- In a tracked tiller's gearbox it drives one track. Slid outward, it lets go and then brakes that track.
- Datum: the gearbox's middle plane, measured outward along the shaft.
- Runs on a 35.94 mm shaft.
- Driven by three dogs, each 45 degrees wide and 52 mm across, standing from 15 to 22 mm.
- Drives a 50-tooth wheel, module 4, profile shift −0.3, face from 34 to 66 mm, centre distance 130 mm, reduction 3.33.
- A fork ring, 16 mm thick with a 73 mm bore, passes over it and pushes it outward 11 mm from behind the brake cone.
- Fixed brake cone: 87.5 mm across at 107 mm, narrowing to 83.1 mm at 125 mm.
- A return spring, 45 mm across, reaches from 95 to 128 mm.
- Torque 192 N m. Oil bath. 600 a year.

Clutch, gear and brake have to move together, so they are one piece of 16MnCr5. It is turned, its dogs are milled and its 15 teeth shaped, then it is case-hardened, and its bore and cone are ground. A hob would strike the cone, whose rim stands 17.8 mm above the tooth roots: at full depth even a 70 mm hob reaches √(17.8 × 52.2) = 30.5 mm past the teeth there, and the neck is only 28 mm long. A shaping cutter runs out within the neck.

The teeth run from 22 to 66 mm. Slid out 11 mm they cover 33 to 77 mm, so the wheel keeps its full face while braking. A profile shift of +0.3 avoids undercut on so few teeth.

The dogs overlap by 6.5 mm: 192 / 0.0218 / 3 = 2.9 kN each, or about 60 N/mm². Their gaps are 75 degrees wide, so they drop back in while turning.

The 70.4 mm tooth tips pass through the fork's bore. Behind them a 52 mm neck leaves room for the fork against the 88 mm cone. The cone slopes 7 degrees. Since tan 7° = 0.123 exceeds a friction of about 0.1 in oil, it should release by itself. The spring sits in a 46.5 mm recess.

The model, in CadQuery:

```python
"""Steering pinion."""

import math
import cadquery as cq


def polar(radius, angle, centre=(0, 0)):
    return centre[0] + radius * math.cos(math.radians(angle)), centre[1] + radius * math.sin(math.radians(angle))


EDGE, BACKLASH = 0.5, 0.15
FINAL = (4, 15, 50)
PINION_SHIFT = 0.3
SHOULDER_X = 131
DOG_H = 7
DOG_D = 52
DOGS = 3
DOG_ANGLE = 45
DOG_X = 22
FINAL_X = (34, 66)
CONE_X = (94, 112)
CONE_D = 88
CONE_ANGLE = 7
SPRING_X = 95
SPRING_SEAT_T = 3
STEER_D = 36


def tip_d(module, teeth, shift=0):
    return module * (teeth + 2 + 2 * shift)


def tooth_gap(module, teeth, z, width, shift=0):
    """The gap that a 20 degree rack generates, from height z; it lies on +X."""
    r, nose, slope = module * teeth / 2, 0.3 * module, math.tan(math.radians(20))
    half, deep = math.pi * module / 4 + BACKLASH / 2, (1.25 - shift) * module - nose
    corner = half - (1.25 * module - nose) * slope - nose / math.cos(math.radians(20))

    def rolled(depth, across, on_hob):
        return polar(math.hypot(r - depth, across), math.degrees(math.atan2(across, r - depth) - (across - on_hob) / r))

    flank = [rolled(deep + nose * math.sin(a), deep / math.tan(a) + nose * math.cos(a), corner + nose * math.cos(a)) for a in map(math.radians, (90, 62, 42, 30))]
    top = r * math.sin(math.radians(20)) ** 2 - math.sin(math.radians(20)) * math.sqrt((tip_d(module, teeth, shift) / 2 + 0.3) ** 2 - (r * math.cos(math.radians(20))) ** 2)
    low = min(deep, 0.6 * r * math.sin(math.radians(20)) ** 2)
    flank += [rolled(d, d / slope, half - (d + shift * module) * slope) for d in (low + (top - low) * k / 4 for k in range(5))]
    other = [(x, -y) for x, y in flank]
    beyond = (math.hypot(*flank[-1]) + module, 0)
    return (
        cq.Workplane("XY", origin=(0, 0, z))
        .moveTo(*beyond)
        .lineTo(*other[-1])
        .spline(other[-2::-1], includeCurrent=True)
        .lineTo(*flank[0])
        .spline(flank[1:], includeCurrent=True)
        .close()
        .extrude(width)
    )


def dog_gaps(first):
    """From and to which angle the gaps between dogs reach; the first dog stands at first."""
    return [(first + k * 360 / DOGS + DOG_ANGLE / 2, first + (k + 1) * 360 / DOGS - DOG_ANGLE / 2) for k in range(DOGS)]


def cone_d(x):
    return CONE_D - 2 * (x - CONE_X[0]) * math.tan(math.radians(CONE_ANGLE))


STEERING_SPRING = dict(wire=3.2, outer=45, active_coils=2.5, free_length=54, fitted_length=SHOULDER_X - SPRING_SEAT_T - SPRING_X, ends="closed")

# Half section, with a lead-in chamfer on the square outer corners
start = DOG_X - DOG_H + 0.5
bore_r, spring_r = STEER_D / 2, (STEERING_SPRING["outer"] + 1.5) / 2
dog_r, neck_r = (DOG_D - 1) / 2, DOG_D / 2
tip_r = tip_d(*FINAL[:2], PINION_SHIFT) / 2
cone_r, cone_end_r = CONE_D / 2, cone_d(CONE_X[1]) / 2
lean_r, lean_z = EDGE * math.sin(math.radians(CONE_ANGLE)), EDGE * math.cos(math.radians(CONE_ANGLE))

profile = [
    (bore_r + EDGE, start),
    (dog_r - EDGE, start),
    (dog_r, start + EDGE),
    (dog_r, DOG_X),
    (tip_r - EDGE, DOG_X),
    (tip_r, DOG_X + EDGE),
    (tip_r, FINAL_X[1] - EDGE),
    (tip_r - EDGE, FINAL_X[1]),
    (neck_r, FINAL_X[1]),
    (neck_r, CONE_X[0]),
    (cone_r - EDGE, CONE_X[0]),
    (cone_r - lean_r, CONE_X[0] + lean_z),
    (cone_end_r + lean_r, CONE_X[1] - lean_z),
    (cone_end_r - EDGE, CONE_X[1]),
    (spring_r + EDGE, CONE_X[1]),
    (spring_r, CONE_X[1] - EDGE),
    (spring_r, SPRING_X),
    (bore_r + EDGE, SPRING_X),
    (bore_r, SPRING_X - EDGE),
    (bore_r, start + EDGE),
]
part = cq.Workplane("XZ").polyline(profile).close().revolve(360, (0, 0, 0), (0, 1, 0))

teeth = FINAL[1]
gap = tooth_gap(*FINAL[:2], DOG_X, FINAL_X[1] - DOG_X, PINION_SHIFT)
for k in range(teeth):
    part = part.cut(gap.rotate((0, 0, 0), (0, 0, 1), (k + 0.5) * 360 / teeth))

for a, b in dog_gaps(0):
    part = part.cut(
        cq.Workplane("XY", origin=(0, 0, DOG_X - DOG_H))
        .polyline([polar(STEER_D / 4, a), polar(DOG_D, a), polar(DOG_D, b), polar(STEER_D / 4, b)])
        .close()
        .extrude(DOG_H)
    )

result = part
```
